This block joins a steel leg connector to the carbon main spring of a prosthetic foot.

Datum: x forward from the leg's axis, z up from the floor, in mm.

Above:
- a four-screw receiver tilts on a dome of 25 spherical radius, top at z = 64.6;
- the connector has a 20.05 to 20.07 shank reaching 25 below the dome's top and a 22.4 collar, 2 deep; an 8 x 40 cross pin at z = 47.5 locks it, in a hole drilled 7.9 in each piece and reamed to 8 through both after pressing.

Below:
- the spring's flat seat crosses the axis at z = 32.7 and slopes 20° down forward, under a 0.5 liner;
- measured along the seat, two M8 screws at -17, y = ±12.5, enter 12 deep; two 4 mm dowels sit at -28, y = ±8;
- from 10 forward the spring curves up on a 250 radius, and it bends toward the block under load.

Proof moment at the seat's front is 294 N·m; each M8 screw pulls 5.4 kN. Shell room is 65 wide. Low mass matters. Wet use, 1,000 a year.

Aluminium 7075-T73 keeps the mass down and still holds M8 threads. The block is milled from billet in four set-ups, one on a 20° fixture for the sloping seat, then anodised against the wet. The temper matters: the pressed-in shank keeps 70 to 180 MPa of hoop tension round its socket, and in the wet T6 can crack from about 50 MPa across the billet's thickness, anodised or not. T73 withstands about 300 MPa that way, for some 10 to 15% less strength than T6.

- Ahead of the seat the underside is a rocker of 130 mm radius through 11°. The bending spring rolls forward on it, which shortens the load's lever. A 40 mm radius then lifts the nose clear.
- The connector's socket is 20 mm H7, so the shank is always tight. At 25.5 mm deep it leaves the shank 0.5 mm of end room. About 2 mm of metal remains beneath its rear edge, the price of a low ankle.
- M8 threads run 16 mm deep, 4 mm past the screws, for the tap's lead.
- A pocket ahead of the dome takes out metal.
- Outside, the walls stand square to the seat, 46.6 mm apart at the widest.

CAD program (CadQuery, mm):

```python
"""Ankle block, drawn on the seat: the origin is where the leg's axis meets the top of the main spring (the keel), 32.7 above the floor; x runs forward down the slope, z square to it."""

import cadquery as cq
from math import cos, radians, sin, sqrt, tan

WIDTH = 57
SEAT_Z, SEAT_SLOPE = 32.7, 20
KEEL_REAR = -34.5
SEAT_END = 10
ANKLE_BOLT_X = -17
ANKLE_BOLT_Y = 12.5
M8 = 8
M8_CORE = 6.8
DOWEL_X, DOWEL_Y = -28, 8
DOWEL_SEAT_D, DOWEL_REAM_L, DOWEL_DRILL_D, DOWEL_DRILL_L = 3.98, 8.6, 3.8, 9.2
SHIM_T = 0.5
BLOCK_HALF, BLOCK_REAR_R = 23.3, 18.5
BLOCK_SIDE_R, BLOCK_SIDE_TURN = 158, 20.5
ROCKER_FROM, ROCKER_R, ROCKER_TURN = SEAT_END, 130, 11  # the bending keel rolls forward on it, away from the bolts
NOSE_R, NOSE_TURN = 40, 24  # ahead of the rocker the nose lifts clear of the keel
BLOCK_FOOT_R = 2
BLOCK_CHAMFER, BROW_CHAMFER, BROW_ANGLE = 1.4, 0.4, 31
DECK_Z = 56
DOME_R, DOME_TOP_Z, DOME_TOP_D = 25, 64.6, 24  # standard dome for a four-screw receiver
SCOOP = [(22.3, DECK_Z), (33.3, 39.5), (54, 30.4)]
POCKET_REAR, POCKET_HALF, POCKET_FLOOR_Z = 23.3, 14.2, 29
POCKET_CORNER_R, POCKET_FLOOR_R = 4.3, 4
POCKET_CORNER_TURN, POCKET_SIDE_R, POCKET_SIDE_TURN = 98, 25, 32
RECESS_D = 22.8
RECESS_DEPTH = 2
SOCKET_D, SOCKET_DEPTH = 20, 25.5  # the press fit keeps the wall in tension: 7075-T73, as T6 can crack in the wet
ANKLE_THREAD_L, ANKLE_DRILL_L, DRILL_POINT = 16, 18, 140  # 4 deeper than the bolt, for the tap's lead
LEAD_IN = 0.5
PIN_D = 8
PIN_Z = 47.5
PIN_HOLE_DEPTH = 42
SEAT = cq.Location((0, 0, SEAT_Z), (0, 1, 0), SEAT_SLOPE)
UPRIGHT = SEAT.inverse  # the foot's frame as seen from the seat
ANKLE_BOLTS = [(ANKLE_BOLT_X, y) for y in (-ANKLE_BOLT_Y, ANKLE_BOLT_Y)]
DOWELS = [(DOWEL_X, y) for y in (-DOWEL_Y, DOWEL_Y)]
PIN_AXIS = cq.Location((0, BLOCK_HALF, PIN_Z), (1, 0, 0), 90)  # z runs into the block
DOME_CENTRE_Z = DOME_TOP_Z - sqrt(DOME_R**2 - (DOME_TOP_D / 2) ** 2)
PAST = 100  # a cut that runs right through


def drill_point(d, angle):
    return d / 2 / tan(radians(angle / 2))


def turned(points):
    """A round solid about z from its half profile of (radius, z) points."""
    return cq.Workplane("XZ").polyline(points).close().revolve(360, (0, 0, 0), (0, 1, 0))


def drilled(d, depth):
    """The room of a blind hole along +z, with the drill's point."""
    return turned([(0, 0), (d / 2, 0), (d / 2, depth), (0, depth + drill_point(d, DRILL_POINT))])


def seated(seat_d, seat_l, drill_d, drill_l):
    """A drilled hole, widened to seat_d over seat_l, with a lead-in at its mouth."""
    return turned(
        [
            (0, 0),
            (seat_d / 2 + LEAD_IN, 0),
            (seat_d / 2, LEAD_IN),
            (seat_d / 2, seat_l),
            (drill_d / 2, seat_l),
            (drill_d / 2, drill_l),
            (0, drill_l + drill_point(drill_d, DRILL_POINT)),
        ]
    )


def arc_end(start, heading, r, turn):
    """The end of an arc that leaves start along heading and turns left by turn (right if negative)."""
    chord, way = 2 * r * sin(radians(abs(turn) / 2)), radians(heading + turn / 2)
    return (start[0] + chord * cos(way), start[1] + chord * sin(way))


def egg(z, rear, half, corner_r, corner_turn, side_r, side_turn):
    """A straight back, two corners, two long flanks and a round nose."""
    corner = (rear, half - corner_r)
    flank = arc_end(corner, 90, corner_r, -corner_turn)
    nose = arc_end(flank, 90 - corner_turn, side_r, -side_turn)
    return (
        cq.Workplane("XY", origin=(0, 0, z))
        .moveTo(corner[0], -corner[1])
        .lineTo(*corner)
        .tangentArcPoint(flank, relative=False)
        .tangentArcPoint(nose, relative=False)
        .tangentArcPoint((nose[0], -nose[1]), relative=False)
        .tangentArcPoint((flank[0], -flank[1]), relative=False)
        .tangentArcPoint((corner[0], -corner[1]), relative=False)
        .close()
    )


def below_rocker():
    """The room under the block ahead of its seat: rocker and nose."""
    start = (ROCKER_FROM, SHIM_T)
    rocker_mid = arc_end(start, 0, ROCKER_R, ROCKER_TURN / 2)
    rocker_end = arc_end(start, 0, ROCKER_R, ROCKER_TURN)
    nose_end = arc_end(rocker_end, ROCKER_TURN, NOSE_R, NOSE_TURN)
    return (
        cq.Workplane("XZ", origin=(0, WIDTH / 2, 0))
        .moveTo(*start)
        .threePointArc(rocker_mid, rocker_end)
        .tangentArcPoint(nose_end, relative=False)
        .lineTo(nose_end[0], -1)
        .lineTo(ROCKER_FROM, -1)
        .close()
        .extrude(WIDTH)
    )


def block_body():
    """The block's outside below the dome: walls, deck, scoop, rocker and their blends."""
    above = (
        cq.Workplane("XZ", origin=(0, WIDTH / 2, 0))
        .moveTo(*SCOOP[0])
        .threePointArc(SCOOP[1], SCOOP[2])
        .lineTo(PAST, SCOOP[-1][1])
        .lineTo(PAST, 2 * PAST)
        .lineTo(-PAST, 2 * PAST)
        .lineTo(-PAST, DECK_Z)
        .close()
        .extrude(WIDTH)
    )
    body = (
        egg(SHIM_T, KEEL_REAR, BLOCK_HALF, BLOCK_REAR_R, 90, BLOCK_SIDE_R, BLOCK_SIDE_TURN)
        .extrude(DECK_Z)
        .cut(above.val().moved(UPRIGHT))
        .cut(below_rocker())
    )
    # the rim of deck and scoop, without the brow between them
    body = body.edges("not >Z").filter(lambda e: e.Center().z > 11).chamfer(BLOCK_CHAMFER)
    # the rim of the underside, without the lines across it
    body = (
        body.edges("not |Z")
        .filter(lambda e: e.Center().z < 9 and (e.geomType() != "LINE" or e.Center().x < 0))
        .fillet(BLOCK_FOOT_R)
    )
    brow = cq.Workplane("XY").box(2 * BLOCK_CHAMFER, WIDTH, BLOCK_CHAMFER, centered=(True, True, False))
    brow_place = cq.Location((SCOOP[0][0] - BROW_CHAMFER, 0, DECK_Z), (0, 1, 0), BROW_ANGLE)
    return body.cut(brow.val().moved(UPRIGHT * brow_place))


body = block_body()
pin_hole = drilled(PIN_D, PIN_HOLE_DEPTH)
tap_hole = seated(M8, ANKLE_THREAD_L, M8_CORE, ANKLE_DRILL_L)
dowel_hole = seated(DOWEL_SEAT_D, DOWEL_REAM_L, DOWEL_DRILL_D, DOWEL_DRILL_L)
dome = (
    cq.Workplane("XY", origin=(0, 0, DOME_CENTRE_Z))
    .sphere(DOME_R)
    .intersect(
        cq.Workplane("XY", origin=(0, 0, DECK_Z)).box(
            PAST, PAST, DOME_TOP_Z - DECK_Z, centered=(True, True, False)
        )
    )
)
pocket = (
    egg(
        POCKET_FLOOR_Z,
        POCKET_REAR,
        POCKET_HALF,
        POCKET_CORNER_R,
        POCKET_CORNER_TURN,
        POCKET_SIDE_R,
        POCKET_SIDE_TURN,
    )
    .extrude(DECK_Z)
    .faces("<Z")
    .edges()
    .fillet(POCKET_FLOOR_R)
)
socket = turned(
    [
        (0, DOME_TOP_Z - SOCKET_DEPTH),
        (SOCKET_D / 2, DOME_TOP_Z - SOCKET_DEPTH),
        (SOCKET_D / 2, DOME_TOP_Z - RECESS_DEPTH - LEAD_IN),
        (SOCKET_D / 2 + LEAD_IN, DOME_TOP_Z - RECESS_DEPTH),
        (RECESS_D / 2, DOME_TOP_Z - RECESS_DEPTH),
        (RECESS_D / 2, DOME_TOP_Z),
        (0, DOME_TOP_Z),
    ]
)
seat_face = cq.Workplane("XY", origin=(0, 0, SHIM_T))
block = (
    body.union(dome.val().moved(UPRIGHT))
    .cut(pocket.val().moved(UPRIGHT))
    .cut(socket.val().moved(UPRIGHT))
    .cut(pin_hole.val().moved(UPRIGHT * PIN_AXIS))
    .cut(seat_face.pushPoints(ANKLE_BOLTS).eachpoint(lambda loc: tap_hole.val().moved(loc), True))
    .cut(seat_face.pushPoints(DOWELS).eachpoint(lambda loc: dowel_hole.val().moved(loc), True))
)

result = block
```
